Housing of a small spring-return air cylinder, 5,000 a year. Distances run from the front face, heights from the underside.

- Rod axis 10 high; rod 3.96 mm.
- Wiper heel, 4.9 × 0.4, ends at 0.8. A press-fit bush, 5.82 × 2, follows and passes on forward blows of about 1,000 N.
- A 6 mm piston seal (free lip 6.2) travels between 10.7 and 22.
- Rear cover: O-ring at 23.9, 6.75 across, cord 0.8; 7.02 land from 24.8 to 25.5; then a 0.35 chamfer to 25.85. It must stay in for life against 900 N blows.
- All these enter from the rear.
- M3 fittings in the top at 7 (vent) and 23 (supply), thread full to 3 deep.
- Switch slot along the top: mouth 3.05, depth 3.6, bottom radius 1.8.
- M3 screws 3 high: lengthwise 7 apart, heads sunk in front; crosswise at 6 and 21.5.
- 8 bar; -10 to 60 °C.
- Room 15 × 20 × 29 mm.

The switch slot runs the full length, so the section is extruded in 6063-T6 with the slot in it, then sawn, machined and anodised for the seal to run on.

The section is 13 × 17.5 mm. Each port hole is 4.5 mm deep and would reach the bore on the centreline, so the ports sit 3 mm right of the middle and the slot 2.6 mm left. A 0.6 mm passage joins each port to the bore.

The bore steps up toward the rear. It is 6 mm for the seal, 6.4 mm from 22.5 mm on, so that the seal's lip clears the supply passage, and 7 mm for the cover. Cones of 30° a side lead from step to step.

A circlip groove would leave almost no wall to the slot. Instead, a punch drives the rim over the cover's chamfer. It leaves out 50° beside the slot, where its 8.5 mm groove would leave only 0.2 mm.

CAD program (CadQuery, mm):

```python
"""Body. Origin: the middle of the front face's lower edge. Not swaged, it is the body as it leaves the mill."""

from math import atan2, cos, degrees, radians, sin, tan
import cadquery as cq

BORE = 6
TAP_LEAD, TAP_ROOM = 1.5, 1.5  # pitches: the lead of a form E bottoming tap, and the hole under its tip
LEAD_ANGLE, LEAD_L = 30, 0.3  # lead-ins
WIDTH, HEIGHT, LENGTH = 13, 17.5, 26
AXIS_Z = 10
FLANK_Z, FLANK_R = 14.8, 10  # above this height the sides lean in
CORNER_R = 0.5
EDGE_R = 0.1  # the rims of the end faces
SLOT_X, SLOT_DEPTH, SLOT_R, SLOT_FLARE = -2.6, 3.6, 1.8, 7
SLOT_MOUTH, SLOT_LIP = 3.05, 0.75
LIP_R, UNDER_LIP_R = 0.15, 0.2
MOUNT_D, MOUNT_PITCH, MOUNT_Z = 3.3, 7, 3
RECESS_D, RECESS_DEPTH = 5.8, 3
RECESS_SIDE_ANGLE, RECESS_FOOT_ANGLE = 30, 50
FOOT_BLEND_R = 0.5  # where the rounded foot of the rib runs into the recess floors
CROSS_Y, CROSS_PITCH = 6, 15.5
PORT_D, PORT_PITCH, PORT_SINK_D = 3, 0.5, 3.3
PORT_X, VENT_Y, SUPPLY_Y = 3, 7, 23
PORT_THREAD = 3  # of full thread, for the whole stud of an M3 fitting
PASSAGE_D = 0.6  # a fixed orifice, which brakes the spring's return
PASSAGE_X, PASSAGE_AHEAD, PASSAGE_Z = 2.2, 0.1, 11.5  # from the port's flat floor into the bore
OPENING_D = 4.35
FRONT_WALL = 0.8  # backs the bush against the blow at the end of the stroke
WIPER_D = 4.9
WIPER_HEEL_L = 0.4
BUSH_SEAT_D = 5.8
BUSH_L = 2
FLANGE_L = 0.3
SEAL_GROOVE_W = 1.5
BACK_L = 0.5
RING_L = 0.8
SEAL_L = 1.3
SPRING_FITTED = 16.8
RELIEF_D = 6.4  # wider than the seal's lip, which so passes the supply passage untouched; it also seats the O-ring
LIP_MARGIN = 0.2  # of full bore behind the seal's lip at rest
COVER_SEAT_D = 7  # wider than the O-ring
COVER_CHAMFER = 0.35
COVER_SUNK = 0.15
COVER_NOSE_L = 0.4
BOSS_L = 0.3
ORING_SEAT_L = 0.9  # of the groove's width lies in the relief, the rest under the cone
SWAGE_D, SWAGE_W, SWAGE_DEPTH = 8.5, 0.6, 0.4  # the punch's groove: upright outside, so that the metal goes inward
SWAGE_GAP = 50  # degrees that the punch leaves out beside the sensor slot


def lead_length(small, large):
    """The length of a lead-in cone between two diameters."""
    return (large - small) / 2 / tan(radians(LEAD_ANGLE))


WIPER_Y = FRONT_WALL - WIPER_HEEL_L
SPRING_Y = FRONT_WALL + BUSH_L
PISTON_Y = SPRING_Y + SPRING_FITTED
RING_Y = PISTON_Y + FLANGE_L
SEAL_Y = RING_Y + RING_L
BORE_END_Y = SEAL_Y + SEAL_L + LIP_MARGIN
RELIEF_Y = BORE_END_Y + lead_length(BORE, RELIEF_D)
BACK_Y = SEAL_Y + SEAL_GROOVE_W
BOSS_Y = BACK_Y + BACK_L
COVER_Y = BOSS_Y + BOSS_L
CONE_Y = COVER_Y + COVER_NOSE_L + ORING_SEAT_L
COVER_SEAT_Y = CONE_Y + lead_length(RELIEF_D, COVER_SEAT_D)
COVER_L = LENGTH - COVER_SUNK - COVER_Y
LEAD_STEP = LEAD_L * tan(radians(LEAD_ANGLE))
MOUNT_XS = (-MOUNT_PITCH / 2, MOUNT_PITCH / 2)
CROSS_YS = (CROSS_Y, CROSS_Y + CROSS_PITCH)
PORT_YS = (VENT_Y, SUPPLY_Y)
PORT_TAPPED = PORT_THREAD + TAP_LEAD * PORT_PITCH
PORT_DRILLED = PORT_TAPPED + TAP_ROOM * PORT_PITCH


def revolved(points, origin, plane="XY", angle=360):
    """A round feature from its half section: (radius, place along the axis)."""
    return cq.Workplane(plane, origin=origin).polyline(points).close().revolve(angle, (0, 0, 0), (0, 1, 0))


def round_corners(section, corners, radius):
    """Rounds the corners of a sketch that lie nearest to the given points."""
    for corner in corners:
        section = section.vertices(cq.selectors.NearestToPointSelector((*corner, 0))).fillet(radius).reset()
    return section


def body_section():
    """The extruded section in x and z, with the sensor slot."""
    half = WIDTH / 2
    top = half - FLANK_R + (FLANK_R**2 - (HEIGHT - FLANK_Z) ** 2) ** 0.5
    flare = radians(SLOT_FLARE)
    centre_z, lip_z = HEIGHT - SLOT_DEPTH + SLOT_R, HEIGHT - SLOT_LIP
    round_x, round_z = SLOT_R * cos(flare), centre_z - SLOT_R * sin(flare)
    wide = round_x + (lip_z - round_z) * tan(flare)
    left, right = (
        [(SLOT_X + side * x, z) for x, z in ((SLOT_MOUTH / 2, HEIGHT), (SLOT_MOUTH / 2, lip_z), (wide, lip_z), (round_x, round_z))]
        for side in (-1, 1)
    )
    outline = (
        cq.Workplane("XY")
        .moveTo(-half, FLANK_Z)
        .lineTo(-half, 0)
        .lineTo(half, 0)
        .lineTo(half, FLANK_Z)
        .radiusArc((top, HEIGHT), -FLANK_R)
        .polyline(right, includeCurrent=True)
        .threePointArc((SLOT_X, HEIGHT - SLOT_DEPTH), left[-1])
        .polyline(left[-2::-1] + [(-top, HEIGHT)], includeCurrent=True)
        .radiusArc((-half, FLANK_Z), -FLANK_R)
        .close()
    )
    section = cq.Sketch().face(outline.val())
    for corners, radius in (
        ([(-half, 0), (half, 0), (-top, HEIGHT), (top, HEIGHT)], CORNER_R),
        (left[:2] + right[:2], LIP_R),
        ([left[2], right[2]], UNDER_LIP_R),
    ):
        section = round_corners(section, corners, radius)
    return section


def recess_corners():
    """Of the right screw recess: where its round ends above and below, and where it runs out through the side and the underside."""
    radius, x = RECESS_D / 2, MOUNT_PITCH / 2
    side, foot = radians(RECESS_SIDE_ANGLE), radians(RECESS_FOOT_ANGLE)
    upper = cq.Vector(x + radius * sin(side), MOUNT_Z + radius * cos(side))
    lower = cq.Vector(x - radius * sin(foot), MOUNT_Z - radius * cos(foot))
    return upper, lower, cq.Vector(WIDTH / 2, upper.y - (WIDTH / 2 - upper.x) * tan(side)), cq.Vector(lower.x + lower.y / tan(foot), 0)


def nose_section():
    """What stands of the section between the front face and the floor of the screw recesses."""
    upper, lower, side_exit, foot_exit = recess_corners()
    recess = (
        cq.Workplane("XY")
        .moveTo(upper.x, upper.y)
        .threePointArc(((MOUNT_PITCH - RECESS_D) / 2, MOUNT_Z), lower)
        .polyline(
            [lower + (foot_exit - lower) * 2, (WIDTH, -MOUNT_Z), upper + (side_exit - upper) * 2],
            includeCurrent=True,
        )
        .close()
        .val()
    )
    section = body_section().face(recess, mode="s").face(recess.mirror("YZ"), mode="s")
    tips = [(way * tip.x, tip.y) for tip in (side_exit, foot_exit) for way in (-1, 1)]
    return round_corners(section, tips, CORNER_R)


def foot_blends():
    """The two small webs in which the rib's rounded foot runs out on the recess floors."""
    _, lower, _, tip = recess_corners()
    run = CORNER_R / tan(radians(RECESS_FOOT_ANGLE / 2))
    x, toe, top = tip.x - run, CORNER_R + FOOT_BLEND_R, RECESS_DEPTH - FOOT_BLEND_R
    corner = (
        cq.Workplane("XZ")
        .polyline([(x, 0), tip, tip + (lower - tip).normalized() * run, (x, CORNER_R)])
        .close()
        .extrude(-2 * RECESS_DEPTH)
    )
    return (
        cq.Workplane("XY", origin=(x, 0, CORNER_R))
        .moveTo(CORNER_R, top)
        .lineTo(0, top)
        .lineTo(0, RECESS_DEPTH + 2 * EDGE_R)
        .lineTo(toe, RECESS_DEPTH + 2 * EDGE_R)
        .lineTo(toe, RECESS_DEPTH)
        .radiusArc((CORNER_R, top), FOOT_BLEND_R)
        .close()
        .revolve(360, (0, 0, 0), (0, 1, 0))
        .intersect(corner)
        .mirror("YZ", union=True)
    )


swaged = True

bore_origin = (0, 0, AXIS_Z)
seat, core = COVER_SEAT_D / 2, (PORT_D - PORT_PITCH) / 2

nose = (
    cq.Workplane("XZ")
    .placeSketch(nose_section())
    .extrude(-2 * RECESS_DEPTH)
    .faces("<Y")
    .edges()
    .fillet(EDGE_R)
)
body = (
    cq.Workplane("XZ", origin=(0, RECESS_DEPTH, 0))
    .placeSketch(body_section())
    .extrude(RECESS_DEPTH - LENGTH)
    .faces("|Y")
    .edges()
    .fillet(EDGE_R)
    .union(nose)
    .union(foot_blends())
)

# Mounting holes, lengthwise and crosswise
body = body.cut(
    cq.Workplane("XZ").pushPoints([(x, MOUNT_Z) for x in MOUNT_XS]).circle(MOUNT_D / 2).extrude(-LENGTH)
)
body = body.cut(
    cq.Workplane("YZ").pushPoints([(y, MOUNT_Z) for y in CROSS_YS]).circle(MOUNT_D / 2).extrude(WIDTH, both=True)
)

# The whole bore: rod opening, wiper recess, bush seat, seal bore, relief and cover seat
body = body.cut(revolved([
    (0, 0), (OPENING_D / 2, 0), (OPENING_D / 2, WIPER_Y), (WIPER_D / 2, WIPER_Y), (WIPER_D / 2, FRONT_WALL),
    (BUSH_SEAT_D / 2, FRONT_WALL), (BUSH_SEAT_D / 2, SPRING_Y), (BORE / 2, SPRING_Y), (BORE / 2, BORE_END_Y),
    (RELIEF_D / 2, RELIEF_Y), (RELIEF_D / 2, CONE_Y),
    (seat, COVER_SEAT_Y), (seat, LENGTH - LEAD_L), (seat + LEAD_STEP, LENGTH), (0, LENGTH),
], bore_origin))

# Ports: countersink, thread, core hole and passage
for y in PORT_YS:
    floor = HEIGHT - PORT_DRILLED
    body = body.cut(revolved([
        (0, HEIGHT), (PORT_SINK_D / 2, HEIGHT), (PORT_D / 2, HEIGHT - (PORT_SINK_D - PORT_D) / 2),
        (PORT_D / 2, HEIGHT - PORT_TAPPED), (core, HEIGHT - PORT_TAPPED), (core, floor), (0, floor),
    ], (PORT_X, y, 0), "XZ"))
    body = body.cut(
        cq.Workplane("XY", origin=(PASSAGE_X, y - PASSAGE_AHEAD, floor))
        .circle(PASSAGE_D / 2)
        .extrude(PASSAGE_Z - floor)
    )

# An open ring punch sinks a groove in the rear face and drives as much metal over the cover's chamfer
if swaged:
    cover_end, lip, punch = COVER_Y + COVER_L, seat - COVER_CHAMFER, SWAGE_D / 2
    slot_angle = degrees(atan2(HEIGHT - SLOT_DEPTH + SLOT_R - AXIS_Z, SLOT_X))
    start = SWAGE_GAP / 2 - slot_angle
    driven = revolved([
        (seat, cover_end - COVER_CHAMFER), (lip, cover_end), (lip, LENGTH), (punch, LENGTH), (punch, cover_end - COVER_CHAMFER),
    ], bore_origin, angle=360 - SWAGE_GAP)
    groove = revolved([
        (punch - SWAGE_W, LENGTH), (punch, LENGTH - SWAGE_DEPTH), (punch, LENGTH),
    ], bore_origin, angle=360 - SWAGE_GAP)
    body = body.union(driven.rotate(bore_origin, (0, 1, AXIS_Z), start))
    body = body.cut(groove.rotate(bore_origin, (0, 1, AXIS_Z), start))

result = body
```
